Dust must not pass the joint between a slide table's aluminium body and its plastic rear cover. This part seals that joint.

- The joint follows the body's section: 58.5 wide (y −20 to 38.5), full width from z 3.5 to 21.5, then 3 mm steps and slopes of one in two, to z 25.5 and z 0.3.
- The cover's 1 mm outer rim rests on the body. Inside it, the wall's edge is set back by 1.2 and is 1 mm wide. At the lead opening a soft plug carries both on.
- Two M2 screws pass through the joint at (y −16.7, z 6.7) and (30.5, 21.4), in cover bosses 6 across, set back as much.
- Lead plugs in a sleeve 24 × 12 go through the middle during assembly.
- Some grease may reach it from inside.
- Yearly need: 3,000.

The seat is a ledge only 1 mm wide, so the gasket is a frame with a web of 0.95, which leaves 0.05 of play inside the rim. Such a web is too narrow to cut from sheet with a rule die, as it is thicker than it is wide. It is compression moulded instead, in nitrile rubber, which stands grease.

It is 1.5 thick in a gap of 1.2, a squeeze of a fifth. The rim meets the body and sets that gap.

At each screw the frame widens into a 6 mm round pad that matches the boss, with a 2.4 hole for the M2 screw. The pads seal round the screws. The middle stays open for the plugs.

The model, in CadQuery:

```python
"""Pulley gasket, laid flat: x and y here are the joint's y and z, and its thickness runs up from z = 0."""

from math import hypot
import cadquery as cq

BODY_H = 25.5
NEAR, FAR = -20, 38.5  # the rod side and the motor side
LEDGE_LOW, LEDGE_HIGH, LEDGE_W, LEAN = 3.5, 21.5, 3, 0.5
LEDGE_R, ROOT_R, CROWN_R = 1, 0.5, 1.5
PAD_H = 0.3  # the body stands on three pads, and the covers clear the floor by as much
CORNER_SCREWS = [(-16.7, 6.7), (35, 18.3), (32, 3.2)]
TOP_SCREW = (0, 20.5)  # in the front cover only; this gasket has no hole for it
FRONT_SCREWS = [*CORNER_SCREWS, TOP_SCREW]
REAR_SCREWS = [FRONT_SCREWS[0], (30.5, 21.4)]
PAN_HOLE_D = 2.4
RIM_W = 1
REAR_WALL = 2
REAR_GASKET_T = 1.5
BOSS_D = 6


def rounded(corners):
    """A plate, as thick as the gasket, through (u, v, radius) corners."""
    plate = cq.Workplane("XY").polyline([c[:2] for c in corners]).close().extrude(REAR_GASKET_T)
    for u, v, r in corners:
        if r:
            corner = cq.selectors.NearestToPointSelector((u, v, REAR_GASKET_T / 2))
            plate = plate.edges(corner).fillet(r)
    return plate


def slope_in(rise, inset=0):
    """How far in from the side a stepped corner's slope lies, rise beyond the ledge."""
    return LEDGE_W + LEAN * rise + inset * hypot(1, LEAN)


def outline_corners(inset=0, floor=PAD_H):
    """The section that body and covers share, (y, z, radius), from the motor side's foot round to the rod side's."""
    ledge_r, crown_r = max(LEDGE_R - inset, 0.4), max(CROWN_R - inset, 0.4)
    side = [
        (slope_in(LEDGE_LOW - floor - inset, inset), floor + inset, crown_r),
        (slope_in(-inset, inset), LEDGE_LOW + inset, ROOT_R + inset),
        (inset, LEDGE_LOW + inset, ledge_r),
        (inset, LEDGE_HIGH - inset, ledge_r),
        (slope_in(-inset, inset), LEDGE_HIGH - inset, ROOT_R + inset),
        (slope_in(BODY_H - LEDGE_HIGH - inset, inset), BODY_H - inset, crown_r),
    ]
    return [(FAR - w, z, r) for w, z, r in side] + [(NEAR + w, z, r) for w, z, r in reversed(side)]


# moulded, as its webs are too narrow for a rule die
outer, inner = rounded(outline_corners(RIM_W + 0.05)), rounded(outline_corners(REAR_WALL))
bosses = cq.Workplane("XY").pushPoints(REAR_SCREWS).circle(BOSS_D / 2).extrude(REAR_GASKET_T)
holes = cq.Workplane("XY").pushPoints(REAR_SCREWS).circle(PAN_HOLE_D / 2).extrude(REAR_GASKET_T)
opening = inner.cut(bosses)
gasket = outer.cut(opening).cut(holes)

result = gasket
```
